Where a signal cable leaves a motor's side, a rubber bush must be squeezed onto it to reach IP55. The part wanted presses the bush down and guides the cable out. Datum: the cable's axis and the flat seat on the motor.

- Seat: 26 mm wide; along the motor it reaches 6.9 to the front and 7.0 to the rear.
- Two M2.5 threads, 4.7 deep, lie 8.5 to either side across the width. Screws are M2.5 x 10 with 5 mm heads.
- Cable: 5.5 across.
- Bush: 9 high when free, 9.2 across at the seat and 8.6 at the top. It seals when pressed 1.2 shorter.
- The part may stand no more than 12 off the seat.
- Workshop air with oil mist. 20,000 a year.

Glass-filled nylon stands oil and is stiff enough to hold rubber under load. Moulding makes the whole shape, a block of 24 x 12 x 9.5 mm, without machining.

The pocket is 7.8 deep for a bush 9 high, so tightening the block down to its seat gives exactly the 1.2 mm squeeze. It tapers from 9.2 to 8.6 like the bush, which also frees the core. The rubber cannot spread sideways, so it closes on the cable. A 5.9 mm hole lets the cable out.

The screws seat at 6 mm, which puts 4 mm of thread into holes 4.7 deep. Their heads lie in notches 5.4 wide, open at the block's ends. Four pockets beside the screws are cored 4.6 deep, leaving walls of about 1.4 mm around them, so that the block cools more evenly. Above the pockets the cheeks beside the screw heads stay solid, about 3.2 mm thick. They cool last and may sink a little on their outer faces, where nothing seals.

The part in CadQuery (millimetres):

```python
"""Encoder outlet."""

import cadquery as cq

OUTLET_W = 24
OUTLET_L = 12
OUTLET_H = 9.5
OUTLET_R = 2
OUTLET_SCREW_Y, OUTLET_NOTCH_W, OUTLET_SCREW_SEAT, OUTLET_HOLE = 8.5, 5.4, 6, 5.9
OUTLET_WALL = 1.4
BUSH_D = 8.6
BUSH_ROOM = 7.8

OUTLET_SCREWS = [(0, -OUTLET_SCREW_Y), (0, OUTLET_SCREW_Y)]

room = OUTLET_SCREW_SEAT - OUTLET_WALL

outline = cq.Sketch().rect(OUTLET_L, OUTLET_W).vertices().fillet(OUTLET_R).reset()
outlet = (
    cq.Workplane("XY")
    .placeSketch(outline)
    .extrude(OUTLET_H, taper=1)
    .faces(">Z")
    .edges()
    .fillet(1)
)

# notches for the screw heads
notches = (
    cq.Workplane("XY", origin=(0, 0, OUTLET_H))
    .pushPoints([(0, 1.4 * y) for _, y in OUTLET_SCREWS])
    .slot2D(0.8 * OUTLET_SCREW_Y + OUTLET_NOTCH_W, OUTLET_NOTCH_W, 90)
    .extrude(OUTLET_SCREW_SEAT - OUTLET_H, taper=1)
)

# cored out beside the screws
core_outlines = (
    cq.Sketch()
    .rarray(OUTLET_L - 2 * OUTLET_WALL - 1.8, 2 * OUTLET_SCREW_Y - 1.2, 2, 2)
    .rect(1.8, 5.2)
    .reset()
    .vertices()
    .fillet(0.6)
    .reset()
)
cores = (
    cq.Workplane("XY")
    .placeSketch(core_outlines)
    .extrude(room, taper=1)
    .faces(">Z")
    .edges()
    .fillet(0.4)
)

# pocket for the bush
pocket = (
    cq.Workplane("XZ")
    .polyline([
        (0, 0),
        (BUSH_D / 2 + 0.3, 0),
        (BUSH_D / 2, BUSH_ROOM),
        (OUTLET_HOLE / 2, BUSH_ROOM),
        (OUTLET_HOLE / 2, OUTLET_H),
        (0, OUTLET_H),
    ])
    .close()
    .revolve(360, (0, 0, 0), (0, 1, 0))
)

screw_hole = cq.Solid.makeCone(1.45, 1.35, OUTLET_SCREW_SEAT)
screw_holes = (
    cq.Workplane("XY")
    .pushPoints(OUTLET_SCREWS)
    .eachpoint(lambda loc: screw_hole.moved(loc))
)

result = outlet.cut(notches).cut(cores).cut(pocket).cut(screw_holes)
```
